A furnace cabinet on four castors needs a bottom member along each side. Datum: the middle of its top outer edge; sizes in mm.
- Meets the front and rear sills, 40 wide and 50 high, at the cabinet's corners, 300 fore and aft.
- Posts 40 square stand on its ends, centred 280 fore and aft and 20 in.
- Castor gussets meet its inner face, undersides 50 below the top. The castors' stems are 240 fore and aft, and their wheels swivel with a trail of 30; on an uneven floor one castor carries 1,200 N.
- A floor pan laps its top from 23 in.
- A removable side panel stands on it with a flat flange 20 deep, held by M4 screws from above at 180 fore and aft, 13 in.
- Indoors, near water hoses.
- 80 a year, two per furnace.

The side sill has to close the corners with its neighbours, so it takes their section: 40 x 50 x 2 mm box tube in S235, sawn and welded. Mitres at 45 degrees shorten it from 600 mm outside to 520 inside and leave no open ends.

Strength doesn't decide the size. Each castor's stem stands only 40 mm inside the post above it, and its wheel can trail 30 mm further in, so 1,200 N × 70 mm = 84 N·m. Over a section modulus of 4.8 cm³ that is about 17.5 MPa.

The panel's screws need more thread than the wall offers: 2 mm holds fewer than three turns of M4. The top wall therefore has two 6 mm holes for rivet nuts, 180 mm either side of the middle. Each is countersunk to 7 mm, so that the nut's head lies flush and the panel's flange sits flat. At 13 mm from the outer face the holes also stay clear of the floor pan, whose edge is at 23.

The part in CadQuery (millimetres):

```python
"""Side sill, along x. The origin is the middle of the tube; the brief's datum, the middle of the top outer edge, is at (0, -20, 25)."""

import cadquery as cq

SIDES = (-1, 1)
RIVET_NUT_D = 6
RIVET_NUT_HEAD = 7
DEPTH = 600
POST, SILL_H, TUBE_WALL, TUBE_R = 40, 50, 2, 3
SIDE_SCREW_Y, SIDE_SCREW_IN = 180, 13


def box_tube(w, h, length, mitred=False):
    """Box tube along x, w across and h high; mitres shorten the +y side."""
    bore = (
        cq.Workplane("XY")
        .box(length, w - 2 * TUBE_WALL, h - 2 * TUBE_WALL)
        .edges("|X")
        .fillet(TUBE_R - TUBE_WALL)
    )
    tube = cq.Workplane("XY").box(length, w, h).edges("|X").fillet(TUBE_R).cut(bore)
    for k in SIDES if mitred else ():
        mitre = (
            cq.Workplane("XY")
            .polyline([
                (k * (length / 2 + 1), -w / 2 - 1),
                (k * (length / 2 + 1), w / 2 + 1),
                (k * (length / 2 - w - 1), w / 2 + 1),
            ])
            .close()
            .extrude(h, both=True)
        )
        tube = tube.cut(mitre)
    return tube


# Countersunk holes for rivet nuts in the top wall
result = (
    box_tube(POST, SILL_H, DEPTH, mitred=True)
    .faces(">Z")
    .workplane(origin=(0, 0, 0))
    .pushPoints([(k * SIDE_SCREW_Y, SIDE_SCREW_IN - POST / 2) for k in SIDES])
    .cskHole(RIVET_NUT_D, RIVET_NUT_HEAD, 90, depth=2 * TUBE_WALL)
)
```
